When the 29 kg of batteries in a robotic wheelchair are drawn forward on their tray, two ears at the tray's rear must be held down so that it can't tip; one guide a side does this, two a year. Ears 2 mm thick slide on two bearers and reach 96 mm from the vehicle's middle, and each guide stands on 3 mm washers on those bearers, with M6 screws 106 mm from the middle, 165 mm apart. Counted from the front screw, the ear's front edge travels from 251.5 mm behind to 81.5 mm ahead, where it must stop; the ear is 44 mm long and lifts with up to 120 N. A gearbox begins 98 mm ahead, and the motors lie 122 mm from the middle.

The guide only has to be a straight ledge over the ear, so it is flat bar, 30 × 5 mm, sawn to 390 mm. That covers the whole travel and ends 8 mm short of the gearbox. I take aluminium 6061-T6, which needs no coating that the ear could scrape off.

Its inner edge lies 87 mm from the middle and overlaps the ear by 9 mm. On 3 mm washers the gap above the 2 mm ear is 1 mm: free to slide, too little to tip. The outer edge stays 5 mm clear of the motor.

The worst case is a fully drawn tray, whose ear lifts 37.5 mm ahead of the front screw. That is 120 × 0.0375 = 4.5 N m, about 46 MPa across the screw hole.

An M6 thread near the front takes a short screw, whose tip is the ear's stop. With the screw out, the tray comes off altogether.

The model, in CadQuery:

```python
"""Tray guide. The right one; turned over, it is the left one. The tip of a screw at its front end stops the tray's ear.

z = 0 is that front end, 90 mm ahead of the front bearer's screw, and z runs to the rear. x = 0 lies 102 mm from the vehicle's middle; x points outward and y up.
"""

import cadquery as cq

CLEAR = {3: 3.4, 4: 4.5, 5: 5.5, 6: 6.6, 8: 9, 10: 11, 12: 12.5}
STOUT = 2
BATTERY = (197, 165, 170)
BATTERY_X0 = 114
BEARER_XS = (210, 375)
TRAY_PLAY = 1.5
TRAY_EAR, TRAY_TRAVEL = (44, 96), 333  # two ears at its rear run under the guides, so that it can't tip: length, reach from the vehicle's middle
TRAY_GUIDE, TRAY_GUIDE_U, TRAY_GUIDE_XS = (30, 5), 102, (120, 510)
GUIDE_WASHER_U = 106
TRAY_STOP_U = 93

TRAY_X1 = BATTERY_X0 + 2 * BATTERY[0] + TRAY_PLAY + STOUT
EAR_X1 = TRAY_X1 - 3 * STOUT
EAR_X0 = EAR_X1 - TRAY_EAR[0]
TRAY_GUIDE_L, TRAY_STOP_X = TRAY_GUIDE_XS[1] - TRAY_GUIDE_XS[0], EAR_X0 - TRAY_TRAVEL - 3

underside = cq.Workplane("XZ", origin=(0, -TRAY_GUIDE[1] / 2, 0))

result = (
    cq.Workplane("XY")
    .rect(*TRAY_GUIDE)
    .extrude(TRAY_GUIDE_L)
    # clearance holes for the bearers' screws
    .copyWorkplane(underside)
    .pushPoints([(GUIDE_WASHER_U - TRAY_GUIDE_U, x - TRAY_GUIDE_XS[0]) for x in BEARER_XS])
    .hole(CLEAR[6])
    # M6 thread for the stop screw, at its nominal diameter
    .copyWorkplane(underside)
    .pushPoints([(TRAY_STOP_U - TRAY_GUIDE_U, TRAY_STOP_X - TRAY_GUIDE_XS[0])])
    .hole(6)
)
```
